Where a 40 mm chromed rod leaves a hydraulic cylinder, something must guide it, hold back oil at 270 bar and carry a rubber gaiter. It plugs into the steel head's bore of 74 mm, whose outer face is the datum. An oil port opens into that bore from 25 to 39 mm below the datum and must stay free. The rod slides 345 mm, and metal must not touch it. Standard seals are wanted: a U-ring 40 × 50 × 8 and a guide band 1.5 mm thick and 9.5 wide. The gaiter has a spigot of 50 mm, 8 mm long. It works indoors, with some splashing, and 300 are made each year.

The plug goes 24 mm into the head and stops 1 mm short of the oil port. In that length the guide band lies on the oil's side, where it stays lubricated, and the U-ring behind it. The bore is 40.4 mm, so a gap of 0.2 mm surrounds the rod and only band and seal touch it.

Behind the U-ring a lip 5 mm thick takes its push: 27 × π/4 × (50² − 40²) = 19 kN over a shear area of π × 50 × 5 mm², or 24 MPa. Outside the lip is a 50 mm socket for the gaiter. An O-ring of 3 mm seals the plug in the head. At 270 bar the oil would press a bare O-ring into the gap of the sliding fit, so a split backup ring of PTFE, 1.4 mm thick, lies on its outer side, toward the flange. The O-ring alone would need a groove 4 mm wide; for both it is 5.4 mm.

The edges of both seals' grooves are broken by only 0.2 mm. Behind the U-ring, 0.5 mm would open the gap round the rod from 0.2 to 0.7 mm, and the oil would press the seal into it.

The oil pushes the gland out with 82 kN. A flange 106 mm across and 14 thick passes this to eight M8 screws, 10 kN each.

All of this is round, so it is turned from continuously cast ductile iron, which is dense enough for the pressure and cuts easily.

CAD program (CadQuery, mm):

```python
"""Rod gland."""

import math
import cadquery as cq

CLEARANCE = {3: 3.4, 4: 4.5, 5: 5.5, 6: 6.6, 8: 9, 10: 11, 12: 13.5, 16: 17.5, 20: 22, 24: 25}  # ISO 273
EDGE = 0.5
GROOVE_EDGE = 0.2  # at most, or the oil presses a seal into the opening

ROD_D = 40
BAND_W, BAND_T, METAL_GAP, GLAND_BORE = 9.7, 1.5, 0.4, 74  # piston and rod run on guide bands, and metal touches nowhere
ROD_SEAL_D = 50
ROD_SEAL_W = 8
GLAND_RING_AT = -13
BACKUP_T = 1.4  # the O-ring's backup ring, on the side away from the oil
GLAND_BAND_AT = -21
ROD_SEAL_AT = -7
GAITER_D = 50

# steps of (diameter, up to z)
START = -24
OUTSIDE = [
    (GLAND_BORE - 0.04, GLAND_RING_AT - 2),
    (GLAND_BORE - 4.8, GLAND_RING_AT + 2 + BACKUP_T),
    (GLAND_BORE - 0.04, 0),
    (106, 14),
]
INSIDE = [
    (ROD_D + METAL_GAP, GLAND_BAND_AT),
    (ROD_D + 2 * BAND_T, GLAND_BAND_AT + BAND_W),
    (ROD_D + METAL_GAP, ROD_SEAL_AT),
    (ROD_SEAL_D, ROD_SEAL_AT + ROD_SEAL_W),
    (ROD_D + METAL_GAP, 6),
    (GAITER_D, 14),
]


def contour(start, steps, side):
    """The points (radius, z) of a stepped outside (side 1) or bore (side -1), with its edges broken: by EDGE at both ends, and by GROOVE_EDGE between steps."""
    points, ends = [], [start, *(end for _, end in steps)]
    for k, (d, end) in enumerate(steps):
        a, b = (
            EDGE if n in (-1, len(steps)) else max(0, min(GROOVE_EDGE, (d - steps[n][0]) * side / 2))
            for n in (k - 1, k + 1)
        )
        points += [(d / 2 - side * a, ends[k]), (d / 2, ends[k] + a), (d / 2, end - b), (d / 2 - side * b, end)]
    return [p for p, last in zip(points, [(0, math.inf), *points]) if math.dist(p, last) > 1e-6]


result = (
    cq.Workplane("XZ")
    .polyline(contour(START, OUTSIDE, 1) + contour(START, INSIDE, -1)[::-1])
    .close()
    .revolve(360, (0, 0, 0), (0, 1, 0))
    .faces(">Z")
    .workplane(origin=(0, 0, 0))
    .polarArray(90 / 2, 22.5, 360, 8)
    .hole(CLEARANCE[8])
)
```
